This piece takes the push of a lifting actuator into a robot's arm. There are two on each arm, 60 a year.

It stands on the flat of a cross tube, 30 mm square with 3 mm corner radii, in structural steel. The actuator's pin axis runs parallel to the tube, 35 from that face. The rod ends in a fork with a gap of 12.4, and the floor of the gap is 19 beyond the pin. The pin is 10 mm.

The rod pushes or pulls with 3 kN, and with up to 3.4 kN before its current is cut off. As the arm lifts, its line swings from 11 degrees on one side of square-on to 34 degrees on the other. The joint moves slowly, outdoors and in rain, and both pieces on an arm must end up in line.

The hard case is the rod at 34 degrees. Then 3.4 kN × sin 34° = 1.9 kN acts sideways on a 35 mm lever, which is 67 N m at the root. A plate 12 thick and 24 wide has 1,152 mm³ there: 58 MPa in bending and 10 in compression, easy for S355.

Twelve millimetres also fill the fork's gap with 0.2 to spare on each side. The 24 is the flat width of the tube between its corner radii, so both long edges get a proper weld. The free end is a half circle of 12 radius round the pin, 7 clear of the fork's floor at every angle.

It is laser cut from plate. The pin's hole is 10.1 and is reamed once both pieces are welded to the tube, so that the pair comes into line, but before the tube joins the arm, whose side rails then stand in the reamer's way; its edges have 0.5 chamfers. Between them the pin presses on 10 × 11 mm with 31 MPa.

CAD program (OpenSCAD, mm):

```openscad
// Shoulder lug. The origin lies in the middle of the pin's hole, whose axis is y; the foot that is welded to the tube is on top, at z = 35.

$fn = 96;
eps = 0.01;

ANCHOR_T = 12;
TUBE = 30;
CLEVIS_HOLE = 10.1;
CROSS_U = [288, 380];
CROSS_W = 60;
SHOULDER_PIN = [CROSS_U[0], 10];
LEAD_IN = 0.5;
LUG_R = 12;

// A bore through thickness t, centred on the origin, with chamfered mouths.
module bore(d, t) {
    r = d / 2;
    mouth = r + LEAD_IN + eps;
    end = t / 2 + eps;
    rotate_extrude()
        polygon([
            [0, -end], [mouth, -end], [r, -t / 2 + LEAD_IN],
            [r, t / 2 - LEAD_IN], [mouth, end], [0, end]
        ]);
}

module arm_lug(pin, t) {
    rotate([90, 0, 0])
        difference() {
            linear_extrude(t, center = true)
                hull() {
                    circle(LUG_R);
                    translate([-LUG_R, 0])
                        square([2 * LUG_R, CROSS_W - TUBE / 2 - pin[1]]);
                }
            bore(CLEVIS_HOLE, t);
        }
}

arm_lug(SHOULDER_PIN, ANCHOR_T);
```
